We need the upright that carries an indexing table's drive and top. Datum: its middle, on the base plate. It is welded to that plate below and to a top plate whose underside is 616 mm up. The load is 4.5 kN, 140 mm in front of the middle, and 400 Nm of twist.

Four 5 mm leads drop in through a 36 mm hole in the top plate, 92 mm behind the middle. A 12 mm cable enters from the rear, 60 mm up, through a bushing for a 36 mm hole. All five leave at the front near the top and turn up into a pipe 140 mm in front of the middle.

Screw heads of 16 mm sit under the top plate, 142 mm to either side, and must stay reachable. A panel stands 150 mm behind the middle. Indoor use; ten a year.

The leads have to run inside, so the upright is a tube: 250 mm square, 10 mm wall, S235 for welding. It is sawn to 616 mm. Its sides lie 125 mm from the middle, which leaves 9 mm to the screw heads for weld and key, and 25 mm to the rear panel. The inner wall, at 115 mm, clears the lead hole, which ends at 110.

The load bends it by 4.5 kN × 140 mm = 630 Nm, about 1 MPa.

A notch 66 mm wide and 136 mm deep opens the front wall at the top, so the leads can curve out towards the pipe. Its round end avoids sharp corners. Even counted as an open section, the notched part sees only 14 MPa from 400 Nm of twist. The rear wall has the 36 mm bushing hole, 60 mm up.

The part in FreeCAD (millimetres):

```python
"""Column."""

import FreeCAD as App
import Part
from FreeCAD import Vector

CLEAR = {3: 3.4, 4: 4.5, 5: 5.5, 6: 6.6, 8: 9, 10: 11, 12: 13.5}
BASE_Z = 48
COLUMN_W = 250
COLUMN_WALL = 10
COLUMN_R = 25
HOUSING_Z = 685  # the indexer's sole
SEAT_SHIM = (CLEAR[10], 26, 1)  # the welded pedestal doesn't go on the mill, so a shim picked to the gap lies at each screw
TOP_Z = HOUSING_Z - SEAT_SHIM[2]
TOP_T = 20
COLUMN_H = TOP_Z - TOP_T - BASE_Z
NOTCH_W, NOTCH_DEPTH = 66, 136
TRUNK_HOLE_Z = 60
LEAD_HOLE_D = 36


def rounded_box(width, radius):
    """A square bar of the column's height, with its upright edges rounded."""
    box = Part.makeBox(width, width, COLUMN_H, Vector(-width / 2, -width / 2, 0))
    return box.makeFillet(radius, [e for e in box.Edges if e.BoundBox.ZLength > COLUMN_H / 2])


TRUNK_FACE = Vector(0, COLUMN_W / 2, TRUNK_HOLE_Z)

part = rounded_box(COLUMN_W, COLUMN_R).cut(rounded_box(COLUMN_W - 2 * COLUMN_WALL, COLUMN_R - COLUMN_WALL))

# the notch opens the column to the centre post's bore
r = NOTCH_W / 2
notch_bottom = COLUMN_H - NOTCH_DEPTH
notch_top = COLUMN_H + NOTCH_DEPTH
left_top, left = Vector(-r, 0, notch_top), Vector(-r, 0, notch_bottom + r)
right_top, right = Vector(r, 0, notch_top), Vector(r, 0, notch_bottom + r)
notch = Part.Wire([
    Part.LineSegment(left_top, left).toShape(),
    Part.Arc(left, Vector(0, 0, notch_bottom), right).toShape(),
    Part.LineSegment(right, right_top).toShape(),
    Part.LineSegment(right_top, left_top).toShape(),
])
part = part.cut(Part.Face(notch).extrude(Vector(0, -COLUMN_W, 0)))

part = part.cut(Part.makeCylinder(LEAD_HOLE_D / 2, COLUMN_WALL, TRUNK_FACE, Vector(0, -1, 0)))

result = part
Part.show(result)
```
